Each wheel rocker of a low carrier hangs on a pin held at both ends. Design the block that holds one end of the pin; the same block must serve at either end. Datum: the pin's axis, and the pivot's middle along it.

- Pin: 20 mm diameter, ground, parallel to the floor plate and 40 mm above it.
- Floor plate: two M8 threads, 32 mm to each side of the axis and 40.5 mm from the middle.
- The rocker's bearings end 30.25 mm from the middle and must not rub.
- A 4 mm keeper plate stops the pin from turning or sliding. It sits in a slot in the pin that begins 50.3 mm from the middle, and lies against the block. Its two M5 screws are 12 mm to each side of the axis and 17 below it.
- Load: up to 3.5 kN upwards, away from the floor plate.
- 720 a year; dry, dusty hall.

The load pulls the block off the floor plate, so the foot works as a short beam between its screws. I make it 15 mm thick and 82 long. Each side carries 1,750 N at 12 mm from the upright, and 1,750 × 12 / (20 × 15²/6) = 28 MPa, so S235 is ample.

The block is 20 mm thick. It fills the room from 30.5 to 50.5 mm, which leaves the bearing 0.25 and puts the outer face where the keeper needs it. The 9 mm screw holes let the block shift by 0.5 either way, so the fitter sets the gap with a 0.25 mm feeler at each bearing before tightening the screws.

The upright is 40 wide with a round top, leaving 10 mm of steel around the pin. Its bore is 20.02, a close sliding fit that lets a fitter push the pin out. A 4.5 mm radius joins upright and foot.

Both M5 threads run right through, so one block fits either end. It is milled from flat bar in two set-ups, the foot drilled in a jig, and blackened.

The part in build123d (millimetres):

```python
"""Pivot seat.

The origin is on the pin's axis in the middle of the block, 40.5 from the pivot's middle; z runs along the pin, y up from the floor plate.
BASE_Z and PIVOT_Z are the heights of the floor plate's top and the pin's axis above the ground.
"""

from build123d import *

SIDES = (-1, 1)
UP = (0, 0, 1)
HANGING = (Align.CENTER, Align.CENTER, Align.MAX)
CLEAR = {3: 3.4, 4: 4.5, 5: 5.5, 6: 6.6, 8: 9, 10: 11}
LEAD_IN = 0.5
BASE_Z = 50
PIVOT_Z = 90
PIN_D = 20
SEAT_T = 20
SEAT_R = 20
SEAT_FOOT = (82, 15)
SEAT_SCREW_X = 32
KEEPER_SCREWS = [(-12, -17), (12, -17)]


def at(origin, z_dir=UP, x_dir=None):
    """A place whose own z points along z_dir."""
    return Plane(origin, x_dir or ((0, 1, 0) if abs(z_dir[0]) > 0.9 else (1, 0, 0)), z_dir).location


def bored(places, d, depth):
    """Flat-bottomed holes that run against each place's z."""
    with Locations(*places):
        Cylinder(d / 2, depth, align=HANGING, mode=Mode.SUBTRACT)


def rounded_outline(*corners):
    """A sketch through (x, y, corner radius) points."""
    with BuildSketch() as outline:
        Polygon(*[c[:2] for c in corners], align=None)
        for x, y, radius in corners:
            if radius:
                fillet(outline.vertices().sort_by_distance((x, y, 0))[0], radius)
    return outline.sketch


def seat_outline():
    x, floor = SEAT_FOOT[0] / 2, BASE_Z - PIVOT_Z
    step = floor + SEAT_FOOT[1]
    with BuildSketch() as outline:
        add(rounded_outline((-x, floor, 1), (x, floor, 1), (x, step, 1), (SEAT_R, step, 4.5), (SEAT_R, 0, 0), (-SEAT_R, 0, 0), (-SEAT_R, step, 4.5), (-x, step, 1)))
        Circle(SEAT_R)
    return outline.sketch


SEAT_BORE = PIN_D + 0.02
SEAT_FOOT_HOLES = [at((k * SEAT_SCREW_X, BASE_Z - PIVOT_Z + SEAT_FOOT[1], 0), (0, 1, 0)) for k in SIDES]

with BuildPart() as seat:
    extrude(seat_outline(), amount=SEAT_T / 2, both=True)
    Hole(SEAT_BORE / 2)
    chamfer([e for e in seat.edges().filter_by(GeomType.CIRCLE) if abs(e.radius - SEAT_BORE / 2) < 0.01], LEAD_IN)
    bored([(*p, SEAT_T / 2) for p in KEEPER_SCREWS], 5, SEAT_T)
    bored(SEAT_FOOT_HOLES, CLEAR[8], SEAT_FOOT[1])

result = seat.part
```
